In a desk automaton, a wave-shaped upright carries one leaping dolphin's crank and the motor for the whole piece. Positions are (x, height above the floor) in mm.

- Base: deck at 25.5; mortise 33 × 8.2, 10 deep, corner radius 3, centred on x = 0.
- Crank at (-24.5, 81): two bearings 9 across, reaching 3 into the plate behind their flanges. The shaft suits flange seats 8 apart.
- Guide pin, 2 thick, at (-24.5, 106). A hand on the dolphin loads it with 32 N, 10.5 outside the plate.
- Tether wire, 1 thick, swinging at (0, 81).
- Motor, 25 across, passing through at (1.5, 47.5). It is screwed to a steel mount, 44 × 30, on a rubber pad against the inner face. A drum 43 across covers it outside. Two 2.2 screws, 18 to each side, run through mount, pad and plate into the drum and hold them all.
- The motor's plug, 5.3 × 4.1, must pass from the drum into the base at x = 1.5.
- The dolphin sweeps down to 121.
- Heated rooms; 1,200 a year.

Beech, 8 mm thick, matches the shaft and leaves 2 mm between the two bearings. It is routed as a flat profile, with three wave crests, the highest at 120.3 mm, just under the dolphin's sweep. The clefts between the waves end in a 1.1 mm radius that a small cutter can follow.

The tenon is 26 mm long and 9.5 mm high. Its square corners stay clear of the mortise's round ends, and the plate's wider foot hides the opening.

Bearing seats are 8.9 mm and the guide pin's hole 1.9 mm, both for a press fit. The pin's hole goes right through, because the 32 N acts on a long lever and needs the whole thickness. The tether's hole is 1.2 mm, so the wire swings freely.

The motor has a 26 mm hole. On the outer face, a seat 43.4 mm across and 1.5 mm deep centres the drum, and a channel 6.5 mm wide and 5 mm deep takes the plug down through the tenon. The plug has to go down before the drum is fitted: the drum's rim leaves only 3.5 mm of the channel's depth, enough for the leads but not for the plug's 4.1 mm.

The part in build123d (millimetres):

```python
"""Rear plate, drawn lying down: y is the height above the floor. Its outer face lies at z = 0."""

from build123d import *

BASE_T = 25
LIFT = 0.5  # the feet stand this far proud
DECK = LIFT + BASE_T
PLATE_T = 8
NOTCH_R = 1.1  # the clefts between the waves end round
REAR_WAVES = [
    [(-25.6, DECK), (-25.5, 34), (-25.6, 42), (-26.3, 48.5), (-28.6, 55), (-32, 61.5), (-37.4, 74.3), (-40.6, 83.6), (-42.7, 93.5), (-43, 102), (-41.4, 109.2),
     (-37.4, 115), (-31.5, 119), (-24.8, 120.3), (-17.2, 118.5), (-12, 114.3), (-9.8, 108.4), (-11.7, 102.4), (-15.3, 99.2), (-21, 97.3), (-29.5, 98.5)],
    [(-29.5, 98.5), (-24.7, 93.9), (-20, 91.6), (-13.5, 90.6), (-6.5, 91.7), (-0.5, 94.3), (3.4, 97.2), (4.8, 99.6), (4.2, 101.8), (2.2, 103.1), (0.2, 102.9), (-2, 102)],
    [(-2, 102), (0.2, 107), (4.7, 111.3), (10.4, 113), (16, 111.3), (19.2, 107), (20.2, 102.2), (19, 97), (16.2, 92.8), (11, 88.3)],
    [(11, 88.3), (18.6, 90.3), (24, 92.6), (28.2, 95.2), (30, 97.6), (29.6, 99.8), (27.3, 100.8), (24.5, 100.5)],
    [(24.5, 100.5), (26.3, 103.3), (29.6, 106), (34.8, 107.4), (40, 106.2), (43.6, 102.5), (45, 96.7), (44.8, 91), (42.5, 85.2), (37.4, 78), (32.5, 70.4),
     (29, 61.5), (26.5, 52.3), (25.1, 45), (24.8, 36), (25, DECK)]]
REAR_CLEFTS = (1, 3)
TENON_L = 26
TENON_H = 9.5
TENON_LEAD = 1
LEAD_IN = 0.3  # at the mouth of each seat
REAR_TENON_X = 0
SHAFT_Z = 81
PALE_X = -24.5
GUIDE_RISE = 25
ANCHOR_BACK = 24.5
PIN_HOLE_D = 1.9
WIRE_HOLE_D = 1.2
BEARING_SEAT_D = 8.9
MOTOR_X, MOTOR_Z = 1.5, 47.5
DRUM_D = 43
DRUM_BORE = 29
DRUM_SEAT_D = 43.4
DRUM_SEAT_DEPTH = 1.5
DRUM_SCREWS_APART = (DRUM_D + DRUM_BORE) / 2
MOTOR_HOLES = 17
MOTOR_HOLE_D = 26
CHANNEL_W, CHANNEL_DEPTH = 6.5, 5  # passes the motor's leads with their plug
TAPPING_CLEAR_D = 2.4
ON_FLOOR = (Align.CENTER, Align.CENTER, Align.MIN)


def wave_outline(waves, clefts, tenon_x):
    left, right = tenon_x - TENON_L / 2, tenon_x + TENON_L / 2
    with BuildSketch() as outline:
        with BuildLine():
            for sweep_points in waves:
                Spline(*sweep_points)
            Polyline(waves[-1][-1], (right, DECK), (right, DECK - TENON_H), (left, DECK - TENON_H), (left, DECK), waves[0][0])
        make_face()
        for k in clefts:
            fillet(outline.vertices().sort_by_distance((*waves[k][0], 0))[0], NOTCH_R)
        chamfer(outline.vertices().group_by(Axis.Y)[0], TENON_LEAD)
    return outline.sketch


def wave_plate(outline, shaft_x):
    with BuildPart() as plate:
        extrude(outline, PLATE_T, dir=(0, 0, 1))
        with Locations(Pos(shaft_x, SHAFT_Z, PLATE_T), Pos(shaft_x, SHAFT_Z) * Rot(180, 0, 0)):
            CounterSinkHole(BEARING_SEAT_D / 2, BEARING_SEAT_D / 2 + LEAD_IN, PLATE_T, 90)
        with Locations((shaft_x, SHAFT_Z + GUIDE_RISE)):
            Hole(PIN_HOLE_D / 2)
        with Locations((shaft_x + ANCHOR_BACK, SHAFT_Z)):
            Hole(WIRE_HOLE_D / 2)
    return plate.part


MOTOR_SCREWS, DRUM_SCREWS = ([(MOTOR_X + s * apart / 2, MOTOR_Z) for s in (-1, 1)] for apart in (MOTOR_HOLES, DRUM_SCREWS_APART))

with BuildPart() as plate:
    add(wave_plate(wave_outline(REAR_WAVES, REAR_CLEFTS, REAR_TENON_X), PALE_X))
    with Locations((MOTOR_X, MOTOR_Z)):
        Cylinder(DRUM_SEAT_D / 2, DRUM_SEAT_DEPTH, align=ON_FLOOR, mode=Mode.SUBTRACT)
        Box(CHANNEL_W, MOTOR_Z, CHANNEL_DEPTH, align=(Align.CENTER, Align.MAX, Align.MIN), mode=Mode.SUBTRACT)
        Hole(MOTOR_HOLE_D / 2)
    with Locations(*DRUM_SCREWS):
        Hole(TAPPING_CLEAR_D / 2)

result = plate.part
```
